On our air-driven therapy glove a cloth piece has to carry the thumb's bellows chain across the thumb's knuckle. 20,000 a year.

Measure along the cloth from the rear face of the first connector, on the thumb's centreline. Two sewn seats, 16.8 mm long and 15.5 mm wide, stand on it, centred at 8 and 40.8 mm; their stitch holes are at 8 × 7 mm. Between them the cloth curves up by 15° when suction opens the thumb, and bends 60° the other way under pressure.

Behind and below lies the wrap round the ball of the thumb, whose cloth ends about 15 mm ahead of the datum; this piece is sewn to it. The blue fingertip panel slips underneath from 27.8 mm on, and shows from 31.3 mm except under the second seat. There the two ends of an elastic band round the thumb are sewn in between the two layers; they take up 12 mm along the thumb and reach 6 mm to each side of the centreline. On the index finger's side the palm strap comes up past this piece: from 10.4 mm on, its edge lies 8.7 mm off the centreline and slants away by 12° toward the fingertip. Tension between the seats reaches 15 N. It touches skin and is washed.

The first seat stands on soft cloth over the ball of the thumb, so its pull has to be spread into the wrap. I run the piece 14 mm back behind the datum, which gives some 29 mm of overlap with the wrap to sew round. The rear corners have a 4 mm radius.

The material is 2 mm knit-faced neoprene, which bends both ways over the knuckle without a crease, cut flat on a steel-rule die. It is 19 to 23 mm wide over most of its length and wider than the seats, so the chain does not rock on a narrow strip. On the index finger's side its edge steps in between 6 and 10 mm, from 12 to 8.5 mm off the centreline, to clear the palm strap.

At 31.3 mm the full width stops, to let the blue panel show. Only a tongue 14 mm wide goes on under the second seat, to 47.8 mm. It takes in the stitch holes, covers the band's ends and is almost hidden by the seat. At 15 N it carries 15 / (14 × 2) = 0.54 N/mm².

The model, in CadQuery:

```python
"""Thumb tab."""

import math
import cadquery as cq

LINK_L = 16
AXIS_H = 9.5  # of the air passage over the cloth
JAW_T = 1.2
FOLD_PITCH = 1.7
BELLOWS = 8
END_GAP = 0.2  # between the last fold and its connector
BEND = 15
CLOTH_T = 2
CURL_R = 36  # of the cloth under a bellows that leans back
SEAM = -1.5  # where black meets blue, from the second connector
LAP = 15
TONGUE = [(SEAM, -7), (LAP, -7), (LAP, 7), (SEAM, 7)]  # of a black tab, under the second seat

# A bellows' length from the middle of one pair of jaws to the next
span = BELLOWS * FOLD_PITCH + 2 * END_GAP + JAW_T

# The second seat, in the first one's frame
angle = math.radians(BEND)
seat_x = LINK_L - JAW_T / 2 + span * math.cos(angle / 2) - JAW_T / 2 * math.cos(angle) + AXIS_H * math.sin(angle)
seat_z = AXIS_H + span * math.sin(angle / 2) - JAW_T / 2 * math.sin(angle) - AXIS_H * math.cos(angle)

# The bend between the seats, and the second seat's place on the flat pattern
tangent = CURL_R * math.tan(angle / 2)
start = seat_x - seat_z / math.tan(angle) - tangent
bend_width = angle * (CURL_R + CLOTH_T / 2)
bend_to_seat = seat_z / math.sin(angle) - tangent
seam_x = start + bend_width + bend_to_seat + SEAM


def across(x):
    """The y of the flat pattern's two edges at that x, between the first seat and the seam."""
    near = -8.5 + (-11 + 8.5) * (x - 10) / (seam_x - 10)
    far = 8 + (12 - 8) * (x + 14) / (seam_x + 14)
    return near, far


def bend_slice(share):
    """The cloth's cross-section at that share of the bend."""
    near, far = across(start + bend_width * share)
    turn = angle * share
    outer_r = CURL_R + CLOTH_T
    top_x, top_z = start + CURL_R * math.sin(turn), CURL_R - CURL_R * math.cos(turn)
    low_x, low_z = start + outer_r * math.sin(turn), CURL_R - outer_r * math.cos(turn)
    return cq.Wire.makePolygon(
        [
            cq.Vector(top_x, near, top_z),
            cq.Vector(top_x, far, top_z),
            cq.Vector(low_x, far, low_z),
            cq.Vector(low_x, near, low_z),
        ],
        close=True,
    )


# Flat cloth under the first seat
near, far = across(start)
base = (
    cq.Workplane("XY")
    .polyline([(-14, -12), (6, -12), (10, -8.5), (start, near), (start, far), (-14, 8)])
    .close()
    .extrude(-CLOTH_T)
    .edges("|Z and <X")
    .fillet(4)
)

# Curled cloth under the bellows
steps = 6
curl = cq.Workplane(obj=cq.Solid.makeLoft([bend_slice(k / steps) for k in range(steps + 1)]))

# Flat cloth and tongue under the second seat
near, far = across(start + bend_width)
seat = cq.Plane(
    origin=(seat_x, 0, seat_z),
    xDir=(math.cos(angle), 0, math.sin(angle)),
    normal=(-math.sin(angle), 0, math.cos(angle)),
)
end = (
    cq.Workplane(seat)
    .polyline([(-bend_to_seat, near), (SEAM, -11), *TONGUE, (SEAM, 12), (-bend_to_seat, far)])
    .close()
    .extrude(-CLOTH_T)
)

result = base.union(curl).union(end)
```
